- Rear wall of a laser's focusing head; it carries the vertical guide rail. 120 a year.
- Datum: the right wall's inner face, the floor plate's top and the rail's seat. Distances run left, up and back.
- Rail: 245 long, centred 68 left and 124 up, with nine M3 screws 25 apart.
- Right wall: M4 screws at 32, 122 and 212 up, 6 back.
- Floor and top plates, 248 apart: each has M4 screws at 8 and 77 left, 6 back.
- Cover sheet on the left, its inner face at 88.5: M3 screws at 14 and 124 up, 6 back.
- A nozzle jammed against the work pulls the rail off its seat with about 600 N.
- The rail must stay straight and parallel to the right wall.

The rail copies whatever it is screwed to, so its seat is a milled face on a solid plate: 6061-T6, 88.5 x 248 and 12 thick. Sideways nothing on the plate guides the rail, and its screws leave it 0.25 of play each way. So it is set 62 from the right wall with a gauge block, screw by screw, as they are tightened.

The thickness comes from the screws. All edge threads lie 6 back, in the plate's middle, where an M4 keeps 4 mm of metal on each side. The rail's M3 threads are 7.5 deep and their drill points end near 9.5, so the rear face stays closed. Even if one screw took the whole 600 N, about 35 mm² of thread would bear it at 17 MPa.

Both faces are milled from a block. The threads in the four edges follow in a jig, which saves four more set-ups on the mill. The plate is anodised black, with the threads masked.

The model, in build123d:

```python
"""Head back. The origin is where the laser beam turns down, and x runs right:
the right wall's inner face is at x = 39, the rail's seat at y = 58, the floor plate's top at z = -212."""

import math
from build123d import *

UP = (0, 0, 1)
DOWN = (0, 0, -1)
RIGHT = (1, 0, 0)
LEFT = (-1, 0, 0)
FRONT = (0, -1, 0)
PITCH = {3: 0.5, 4: 0.7, 5: 0.8, 6: 1, 8: 1.25, 16: 2}  # ISO 261
DRILL_POINT = 140
SKIN = 1.5
HEAD_HALF = 51
HEAD_BACK = 70
HEAD_UNDER = -220
HEAD_TOP = 48
HEAD_PLATE, HEAD_FLOOR_T = 12, 8
HEAD_LOW, HEAD_HIGH, HEAD_SIDE, HEAD_REAR = HEAD_UNDER + HEAD_FLOOR_T, HEAD_TOP - HEAD_PLATE, HEAD_HALF - HEAD_PLATE, HEAD_BACK - HEAD_PLATE
LID_SCREWS, BACK_SCREWS_Z = [(-38, 64), (31, 64), (45, -17), (45, 36)], (-180, -90, 0)
COVER_SCREWS_Z = (-198, -88)
Z_RAIL_X = -29
Z_RAIL_HOLES = range(-100, 101, 25)
Z_RAIL_Z = (HEAD_LOW + HEAD_HIGH) / 2


def facing(points, way):
    """Places at the points, with z along way."""
    return [Location(Plane(p, z_dir=way)) for p in points]


def block(x, y, z, mode=Mode.ADD):
    """A box between two values on each axis."""
    with Locations(tuple(sum(s) / 2 for s in (x, y, z))):
        Box(*(abs(s[1] - s[0]) for s in (x, y, z)), mode=mode)


def turned(*profile):
    """A body of revolution about z through (diameter, z) points."""
    with BuildPart() as part:
        with BuildSketch(Plane.XZ):
            Polygon(*[(d / 2, z) for d, z in profile], align=None)
        revolve(axis=Axis.Z)
    return part.part


def sink(points, way, *profile):
    """Stepped holes through (diameter, depth) points."""
    tool = turned((0, 0), *[(d, -z) for d, z in profile])
    with Locations(*facing(points, way)):
        add(tool, mode=Mode.SUBTRACT)


def tap(points, way, d, depth):
    """Blind threads, drilled three pitches deeper."""
    core, bottom = round(d - PITCH[d], 1), depth + 3 * PITCH[d]
    sink(points, way, (d, 0), (d, depth), (core, depth), (core, bottom), (0, bottom + core / 2 / math.tan(math.radians(DRILL_POINT / 2))))


with BuildPart() as part:
    block((SKIN - HEAD_HALF, HEAD_SIDE), (HEAD_REAR, HEAD_BACK), (HEAD_LOW, HEAD_HIGH))
    tap([(Z_RAIL_X, HEAD_REAR, Z_RAIL_Z + z) for z in Z_RAIL_HOLES], FRONT, 3, 7.5)
    tap([(HEAD_SIDE, HEAD_REAR + HEAD_PLATE / 2, z) for z in BACK_SCREWS_Z], RIGHT, 4, 10)
    for z, way in ((HEAD_LOW, DOWN), (HEAD_HIGH, UP)):
        tap([(x, y, z) for x, y in LID_SCREWS[:2]], way, 4, 10)
    tap([(SKIN - HEAD_HALF, HEAD_REAR + HEAD_PLATE / 2, z) for z in COVER_SCREWS_Z], LEFT, 3, 6)

result = part.part
```
